Rear half of a current transformer's upper housing, over a live busbar. A front half joins it on the middle plane. Heights are from the transformer's base; x is from its centre.
- Bar opening 42 wide, from 33.5 to 95.5, open below.
- Core: legs 10 x 20 at x ±36, ending at 26; cross member from 101 to 111, pushed up with 75 N.
- Coils on the legs: 19.7 x 29.4 over flanges, from 36.2 to 92.8.
- Lower housing: roof at 33, openings from x 28 to 54.3, 28.6 front to back, half of it behind the middle plane; 4 mm cross screws at ±45.5, height 13.5.
- Terminals at ±21, top 127.5; wings 1.2 x 3.5 at ±5.9, 3.4 down, 24 across; 1.2 Nm.
- Snap-on cover: slot 6.6 x 6.8, upper face at 139.
- Four sideways M5 clamp screws with 8 x 8 x 4 nuts, at x ±30.4, heights 49.5 and 79.5.
- UL 94 V-0, 75 °C ambient, 30,000 a year.

Everything here must leave the mould front to back, or the tool needs slides. The material is V-0 polycarbonate, injection moulded with 2.2 mm walls.

Two notched ribs at ±9 hold the core's cross member and take the 75 N; other ribs keep the coils down. Sleeves surround the core legs and end at 27.5, so the steel stands 1.5 mm proud and touches first. Tongues continue to 8.5, bevelled to find their openings. Their 5 mm screw holes sit at 14, which lets the lower housing be pressed up 0.5 mm while the screws go in.

Each clamp lug has a 4.6 x 9 mm slot that stops the nut turning. The screw's way through is an arch open to the inside, formed without a slide; a separate insulating sheet must cover it.

The terminals' wings wedge into tapering pockets. Half of a split post carries a barb that catches the cover by 0.5 mm. A step 1.4 mm deep along the edge takes the front half's weld lip.

The model, in build123d:

```python
"""Rear body shell, the rear half of the upper housing. The yoke is the lower housing.

The shell lies with its seam on z = 0 and its outer face upward: y is the height above the transformer's base, z the depth from the middle plane.
"""

from functools import cache
from math import radians, tan
from build123d import *

SIDES = (-1, 1)
WIDTH, HEIGHT, DEPTH = 114, 122.5, 36
WINDOW_W, WINDOW_H, WINDOW_R = 42, 62, 1  # CT window for a bar pack 60 x 40
YOKE_H, SPLIT_GAP = 33, 0.5
CORNER_R, EDGE_R = 6, 2
WALL, RIB, INSIDE_R = 2.2, 1.4, 0.3
DRAFT, RIB_DRAFT, SHUT_OFF, LEAD_IN = 1, 0.5, 3, 30  # degrees
PLAY, SLACK = 0.2, 0.3  # a side: over short spans; over long ones and round cut or bent metal
LIP_W, LIP_SLIP, STEP_DEPTH = 1, 0.1, 1.4  # step joint of the ultrasonic weld, with its slip a side
SKIN = WALL - LIP_W - LIP_SLIP
FACE = DEPTH / 2
ROOM = FACE - WALL
BODY_FOOT = YOKE_H + SPLIT_GAP
WINDOW_TOP = BODY_FOOT + WINDOW_H
WINDOW_MID = BODY_FOOT + WINDOW_H / 2
GROOVE_INSET, GROOVE_W, RECESS = 3, 1.8, 0.4
P_PLAQUE, S_PLAQUE, PLAQUE_R = (11.5, 8), (8, 6), 0.8
S_PLAQUE_X = 21.5
PLAQUE_Y = 109
LUG_X, LUG_PITCH = 30.4, 30
LUG_W, LUG_H, LUG_OUT = 10, 15.2, 9.7
LUG_RIB, LUG_RIB_END = 3, 16
NUT_SLOT = (4.6, 9)  # takes an M5 square nut, DIN 557, 8 x 8 x 4; nuts and plastic-tipped M5 x 40 screws are packed loose
LUG_ARCH, LUG_WALL_X = (6.2, 10.2, 3.9), 3.55  # passes an M5 screw
LUG_PLACES = [Location((side * LUG_X, WINDOW_MID + row * LUG_PITCH / 2, FACE), (0, 0, 90 - 90 * side)) for side in SIDES for row in SIDES]
PLINTH_W, PLINTH_D, PLINTH_TOP, PLINTH_R = 60, 30.5, 127.5, 1
STEP_W, STEP_D, STEP_H = 28, 29, 3
STEP_TOP = PLINTH_TOP + STEP_H
POST_W, POST_TIP, POST_D = 7, 4.4, 6.6
PRONG_T = 1.3
BARB = 0.6
BARB_H = 1.6
KEY_X, KEY_W, KEY_H, COVER_LEAD = 6.5, 2.2, 2, 0.6  # two keys inside the bridge take side loads off the prongs
SEAL_D, SEAL_H = 2, 8.8  # hole for a sealing wire, above the plinth
COVER_WALL = 1.3
BRIDGE_D, BRIDGE_H = 14, 11.5
CORE_BUILD = 10
CORE_W = 20
LEG_X = 36
CORE_TOP = 111
CORE_RIB_X = 9
RIB_GAP = 5
THRUST_RIB = 1.7
SLEEVE_IN, SLEEVE_OUT, SLEEVE_D = 28.3, 54, 28  # below the split
SLEEVE_END, TONGUE_IN, TONGUE_END, TONGUE_R = 27.5, 41.5, 8.5, 3.5
TONGUE_LEAD = 1.5
SCREW_X, SCREW_Z = 45.5, 13.5
TONGUE_HOLE = 5
BOSS_D = 8
TONGUE_HOLE_Z = SCREW_Z + SPLIT_GAP  # in line with the yoke pressed home; let go, the screw lies on the hole's bottom
BOBBIN_L = 56.6
TAPE = 0.15
CORE_WRAP_L = 56
TERMINAL_X, TERMINAL_L, TERMINAL_W = 21, 13, 10  # the plate under the screw
TERMINAL_T = 1.2
WING_SPAN, WING_TOP, WING_H = 24, 3.4, 3.5  # below the terminal's face
WING_PLAY, WING_LEAD = 0.1, 0.4  # at a pocket's mouth; its draft closes to 0.13 tight on the wing's tip
TAG_END = 12
TAG_X = (TERMINAL_L - TERMINAL_T) / 2
SEAT_D = TERMINAL_W + 2 * SLACK


def band(width, bottom, top, x=0, r=0):
    """A rectangle between two heights on the centre line, or a pair of them at +x and -x."""
    with BuildSketch() as sketch:
        with Locations(*[(at, (bottom + top) / 2) for at in sorted({-x, x})]):
            Rectangle(width, top - bottom)
        if r:
            fillet(sketch.vertices(), r)
    return sketch.sketch


def outline(bottom, top, inset=0):
    """The case's front between two heights, drawn in from its outside and from the window."""
    with BuildSketch() as sketch:
        add(band(WIDTH - 2 * inset, inset, HEIGHT - inset, r=CORNER_R - inset))
        if top > WINDOW_TOP:
            add(band(WINDOW_W + 2 * inset, 0, WINDOW_TOP + inset, r=WINDOW_R + inset / 2), mode=Mode.SUBTRACT)
        add(band(2 * WIDTH, bottom, top), mode=Mode.INTERSECT)
    return sketch.sketch


def tongues(inset=0):
    """Both sleeves with their tongues, whose round ends lead into the yoke."""
    top, end = BODY_FOOT + 2 * WALL, TONGUE_END + inset
    with BuildSketch() as sketch:
        Polygon((SLEEVE_IN + inset, top), (SLEEVE_IN + inset, SLEEVE_END + inset), (TONGUE_IN + inset, SLEEVE_END + inset),
                (TONGUE_IN + inset, end), (SLEEVE_OUT - inset, end), (SLEEVE_OUT - inset, top), align=None)
        fillet(sketch.vertices().group_by(Axis.Y)[0], TONGUE_R - inset)
        mirror(about=Plane.YZ)
    return sketch.sketch


def screw_circles(d, height=SCREW_Z):
    """A circle at each thumb screw."""
    with BuildSketch() as sketch:
        with Locations((-SCREW_X, height), (SCREW_X, height)):
            Circle(d / 2)
    return sketch.sketch


def body_seam(inset):
    """The body's section at the seam, with plinth and tongues, drawn in by the inset."""
    return (outline(BODY_FOOT + inset, HEIGHT, inset) + tongues(inset)
            + band(PLINTH_W - 2 * inset, CORE_TOP, PLINTH_TOP - inset) + band(STEP_W - 2 * inset, CORE_TOP, STEP_TOP - inset))


def drafted(sketch, start, end, mode=Mode.ADD, draft=DRAFT):
    """Extrudes a sketch from z = start to z = end, narrowing on the way."""
    faces = [face if face.normal_at().Z > 0 else -face for face in sketch.faces()]
    solid = extrude(faces, abs(end - start), taper=draft, mode=Mode.PRIVATE)
    return add(Pos(Z=start) * (solid if end > start else solid.mirror(Plane.XY)), mode=mode)


def arch(width, height, length, x=0):
    """A round-topped opening along x that is open below, or a pair of them."""
    with BuildPart() as part:
        drafted(band(length, -width / 2, width / 2, x), 0, height, draft=SHUT_OFF)
        fillet(part.edges().group_by(Axis.Z)[-1].filter_by(Axis.X), width / 2 - height * tan(radians(SHUT_OFF)))
    return part.part


def case_form(bottom, top):
    """Solid half of body or yoke: rounded edges and a border groove, except along the split."""
    with BuildPart() as form:
        drafted(outline(bottom, top), 0, FACE)
        fillet([edge for edge in form.edges().group_by(Axis.Z)[-1] if abs(edge.center().Y - YOKE_H) > WALL], EDGE_R)
        extrude(Pos(Z=FACE) * (outline(bottom, top, GROOVE_INSET) - outline(bottom, top, GROOVE_INSET + GROOVE_W)),
                RECESS, both=True, mode=Mode.SUBTRACT)
    return form.part


def weld_step(seam, openings):
    """A rear shell's step, which takes the lip."""
    drafted(seam(SKIN) - openings(0), 0, STEP_DEPTH, Mode.SUBTRACT)


def body_openings(margin):
    """Where the body's weld ends: at the terminals' seats, and at the sleeves' ends inside the yoke."""
    seats = band(PLINTH_W, PLINTH_TOP - WALL - margin, PLINTH_TOP) - band(2 * (TERMINAL_X - margin) - TERMINAL_L, CORE_TOP, STEP_TOP)
    return seats + band(WIDTH, 0, SLEEVE_END + WALL + PLAY + margin)


def lug():
    """A clamp lug: a box with a slot for the nut, backed by two sloping ribs."""
    with BuildPart() as part:
        drafted(Pos(X=(LUG_RIB_END - LUG_W / 2) / 2) * band(LUG_RIB_END + LUG_W / 2, -LUG_H / 2, LUG_H / 2), -RECESS, LUG_OUT)
        drafted(Pos(X=LUG_W / 2 - PLAY + LUG_RIB_END / 2) * band(LUG_RIB_END, LUG_RIB - LUG_H / 2 - PLAY, LUG_H / 2 - LUG_RIB + PLAY),
                LUG_OUT, -RECESS, Mode.SUBTRACT)
        with BuildSketch(Plane.XZ):
            Polygon((LUG_W / 2 - PLAY, LUG_OUT), (LUG_RIB_END, RECESS), (LUG_RIB_END, LUG_OUT), align=None)
        extrude(amount=LUG_H, both=True, mode=Mode.SUBTRACT)
        drafted(band(NUT_SLOT[0], -NUT_SLOT[1] / 2, NUT_SLOT[1] / 2), LUG_OUT, 0, Mode.SUBTRACT)
    return part.part


def prong():
    """One half of the split post. It tapers to find its hole, and its barb catches on the cover's bridge."""
    back, front, catch = POST_D / 2 - PRONG_T, POST_D / 2, PLINTH_TOP + BRIDGE_H
    root, tip = STEP_TOP - PLAY, catch + BARB_H
    with BuildPart() as part:
        with BuildSketch(Plane.YZ):
            Polygon((root, back), (tip, back), (tip, front - PLAY), (catch + BARB, front + BARB), (catch, front), (root, front), align=None)
        extrude(amount=POST_W / 2, both=True)
        with BuildSketch():
            Polygon((POST_W / 2, root), (POST_TIP / 2, tip), (-POST_TIP / 2, tip), (-POST_W / 2, root), align=None)
            with Locations((0, PLINTH_TOP + SEAL_H)):
                Circle(SEAL_D / 2, mode=Mode.SUBTRACT)
        extrude(amount=POST_D, mode=Mode.INTERSECT)
    return part.part


def body_room():
    """The inside of a body shell, less its ribs and bosses."""
    core_side, bobbin_top = CORE_W / 2 + TAPE + SLACK, WINDOW_MID + BOBBIN_L / 2 + SLACK
    wing_top, wing_bottom = PLINTH_TOP - WING_TOP + WING_PLAY / 2, PLINTH_TOP - WING_TOP - WING_H - WING_PLAY / 2
    with BuildPart() as room:
        drafted(outline(BODY_FOOT + WALL, HEIGHT, WALL), 0, ROOM)
        fillet(room.edges().group_by(Axis.Z)[-1], INSIDE_R)
        drafted(band(PLINTH_W - 2 * WALL, CORE_TOP, PLINTH_TOP - WALL), 0, PLINTH_D / 2 - WALL)
        drafted(band(STEP_W - 2 * WALL, CORE_TOP, STEP_TOP - WALL), 0, STEP_D / 2 - WALL)
        drafted(tongues(WALL), 0, SLEEVE_D / 2 - WALL)
        # Two ribs, notched for the core's cross member, take its weight and the springs' thrust
        drafted(band(THRUST_RIB, WINDOW_TOP, STEP_TOP, x=CORE_RIB_X), ROOM, RIB_GAP, Mode.SUBTRACT, RIB_DRAFT)
        drafted(band(CORE_WRAP_L, CORE_TOP - CORE_BUILD - TAPE - PLAY - SLACK, CORE_TOP + TAPE + PLAY / 2), 0, core_side, draft=RIB_DRAFT)
        # Ribs over the bobbins' flanges, and the ways out for the core's legs
        drafted(band(WIDTH / 2 - WINDOW_W / 2, bobbin_top, bobbin_top + RIB, x=(WIDTH + WINDOW_W) / 4),
                ROOM, CORE_W / 2 + SLACK, Mode.SUBTRACT, RIB_DRAFT)
        drafted(band(2 * (TONGUE_IN - LEG_X), SLEEVE_END - PLAY, BODY_FOOT, x=LEG_X), 0, CORE_W / 2 + SLACK)
        # Bosses through the tongues bear the thumb screws' squeeze
        drafted(band(BOSS_D, 0, TONGUE_HOLE_Z + BOSS_D / 2, x=SCREW_X, r=TONGUE_R), ROOM, 0, Mode.SUBTRACT, RIB_DRAFT)
        drafted(screw_circles(TONGUE_HOLE, TONGUE_HOLE_Z), SLEEVE_D / 2, 0, draft=-RIB_DRAFT)
        with Locations(*LUG_PLACES):  # the arches in the lugs' walls open into the shell, so the mould needs no slide
            add(Pos(Z=-WALL) * arch(*LUG_ARCH, x=LUG_WALL_X))
        # Each terminal shows through the plinth's roof, and its four wings wedge into pockets
        drafted(band(TERMINAL_L + 2 * PLAY, PLINTH_TOP - TAG_END, PLINTH_TOP + PLAY, x=TERMINAL_X), 0, SEAT_D / 2)
        for x in (TERMINAL_X - TAG_X, TERMINAL_X + TAG_X):
            width = TERMINAL_T + WING_PLAY
            drafted(band(width + 2 * RIB, wing_bottom - RIB, PLINTH_TOP, x=x), ROOM, SEAT_D / 2, Mode.SUBTRACT, RIB_DRAFT)
            drafted(band(width, wing_bottom, wing_top, x=x), SEAT_D / 2, WING_SPAN / 2 + PLAY)
            drafted(band(width + 2 * WING_LEAD, wing_bottom - WING_LEAD, wing_top + WING_LEAD, x=x), SEAT_D / 2, SEAT_D / 2 + 1, draft=LEAD_IN)
    return room.part


@cache
def body_shell():
    """What the front and rear shells of the body have in common."""
    with BuildPart() as shell:
        add(case_form(BODY_FOOT, HEIGHT))
        drafted(band(PLINTH_W, CORE_TOP, PLINTH_TOP, r=PLINTH_R), 0, PLINTH_D / 2)
        drafted(band(STEP_W, CORE_TOP, STEP_TOP, r=PLINTH_R), 0, STEP_D / 2)
        drafted(band(KEY_W, PLINTH_TOP, STEP_TOP + KEY_H, x=KEY_X), 0, BRIDGE_D / 2 - COVER_WALL - PLAY)
        chamfer(shell.edges().filter_by(Axis.X).group_by(Axis.Y)[-2], COVER_LEAD)
        drafted(tongues(), 0, SLEEVE_D / 2)
        with BuildSketch(Plane.YZ):  # the tongues' ends are bevelled to find the yoke's openings
            with Locations((TONGUE_END, SLEEVE_D / 2)):
                Polygon((0, 0), (0, -TONGUE_LEAD), (TONGUE_LEAD / tan(radians(LEAD_IN)), 0), align=None)
        extrude(amount=WIDTH / 2, both=True, mode=Mode.SUBTRACT)
        with Locations(*LUG_PLACES):
            add(lug())
        add(body_room(), mode=Mode.SUBTRACT)
        with BuildSketch(Plane.XY.offset(FACE)):  # sunk fields for the terminal marks
            with Locations((0, PLAQUE_Y)):
                RectangleRounded(*P_PLAQUE, PLAQUE_R)
                with GridLocations(2 * S_PLAQUE_X, 0, 2, 1):
                    RectangleRounded(*S_PLAQUE, PLAQUE_R)
        extrude(amount=-RECESS, mode=Mode.SUBTRACT)
        add(prong())
    return shell.part


with BuildPart() as shell:
    add(body_shell())
    weld_step(body_seam, body_openings)

result = shell.part
```
